Background: the oil tank of a hand pump must breathe while the pump works and be shut for transport. One cap does both.

Requirements:
- It closes a neck with M12x1.5 through its 14 mm length and a flat top 21 mm across.
- A nitrile washer, 12 x 18 x 2 mm, lies between neck and cap and is squeezed to 1.6 mm.
- Loosened by one turn, it lets in 1.7 cm³ of air at each pump stroke, about once a second.
- Tightened, it holds oil with the tank on its side.
- It is worked by hand, without tools.
- The machine's steel lid, about 2 kg, comes to rest on top of it when folded back.
- Wet, dusty sites; 2,000 a year.

The cap should breathe without being taken off, so the air way runs through the stem and the washer acts as the valve.

A 3 mm hole goes up the stem's middle. It meets a 2 mm cross hole just under the head, in a thread relief turned down to 9.8 mm. Tight, the washer closes the way out of that relief. One turn lifts the head 1.5 mm, which is more than the washer's 0.4 mm squeeze, and air can pass.

The head is a 30 mm disc, wide enough for the fingers, and 6 mm thick with a flat top for the lid to land on. A smooth rim could not be tightened by hand in the wet: squeezing the washer takes roughly 300 N, or 0.9 Nm at the head, while oily fingers that pinch with 60 N at a friction of 0.2 give 0.2 x 60 N x 30 mm = 0.36 Nm. So the rim has a straight knurl of 1 mm pitch over the 4 mm between its chamfers, 0.4 mm deep, and its grooves run out in the chamfers. To slip, skin in the grooves must climb their 45° flanks, which at the same friction takes 1.5 times the force that presses it there. With only a quarter of the pinch on the flanks, the fingers give (0.25 x 1.5 + 0.75 x 0.2) x 60 N x 30 mm = 0.95 Nm, which is enough. The thread starts with a short taper so that it finds the neck easily.

Everything is turned, knurled and drilled from free-cutting steel 11SMnPb30, then blackened.

CAD program (FreeCAD, mm):

```python
"""Vent cap."""

from math import radians, tan
import FreeCAD as App
import Part
from FreeCAD import Vector

FINE = 1.5  # pitch of the M12 thread
RELIEF_W = 2 * FINE  # thread relief
FILLER_M = 12
VENT_D, VENT_H, VENT_L, VENT_WASHER = 30, 6, 17, 1.6
POINT = 1 / tan(radians(59))  # a drill's point, per mm of radius

BORE_D, VENT_HOLE_D = 3, 2
KNURLS, KNURL_DEPTH = 94, 0.4  # grooves round the rim, 1 mm apart
FOOT_CHAMFER, TOP_CHAMFER = 0.8, 1.2


def turned(profile):
    """Solid of revolution about Z from (radius, z) points."""
    points = [Vector(0, r, z) for r, z in profile]
    face = Part.Face(Part.makePolygon(points + points[:1]))
    return face.revolve(Vector(0, 0, 0), Vector(0, 0, 1), 360)


neck = FILLER_M - 2.2
cap = turned([
    (0, -VENT_L),
    (neck / 2, -VENT_L),
    (FILLER_M / 2, 0.5 - VENT_L),
    (FILLER_M / 2, -RELIEF_W),
    (neck / 2, -RELIEF_W),
    (neck / 2, 0),
    (VENT_D / 2 - FOOT_CHAMFER, 0),
    (VENT_D / 2, FOOT_CHAMFER),
    (VENT_D / 2, VENT_H - TOP_CHAMFER),
    (VENT_D / 2 - TOP_CHAMFER, VENT_H),
    (0, VENT_H),
])

# blind bore up the middle, with the drill's point
bore = turned([
    (0, -VENT_L),
    (BORE_D / 2, -VENT_L),
    (BORE_D / 2, 0),
    (0, POINT * BORE_D / 2),
])

# breathes once the cap is loosened
vent_hole = Part.makeCylinder(
    VENT_HOLE_D / 2, FILLER_M / 2, Vector(0, 0, -VENT_WASHER), Vector(1, 0, 0)
)

# straight knurl for wet fingers: 90 degree grooves that run out in the chamfers
groove = Part.Face(Part.makePolygon([
    Vector(VENT_D / 2 + KNURL_DEPTH, 0, 0),
    Vector(VENT_D / 2, KNURL_DEPTH, 0),
    Vector(VENT_D / 2 - KNURL_DEPTH, 0, 0),
    Vector(VENT_D / 2, -KNURL_DEPTH, 0),
    Vector(VENT_D / 2 + KNURL_DEPTH, 0, 0),
])).extrude(Vector(0, 0, VENT_H))
knurl = [
    groove.rotated(Vector(0, 0, 0), Vector(0, 0, 1), (i + 0.5) * 360 / KNURLS)
    for i in range(KNURLS)
]

result = cap.cut(bore).cut(vent_hole).cut(knurl)
Part.show(result)
```
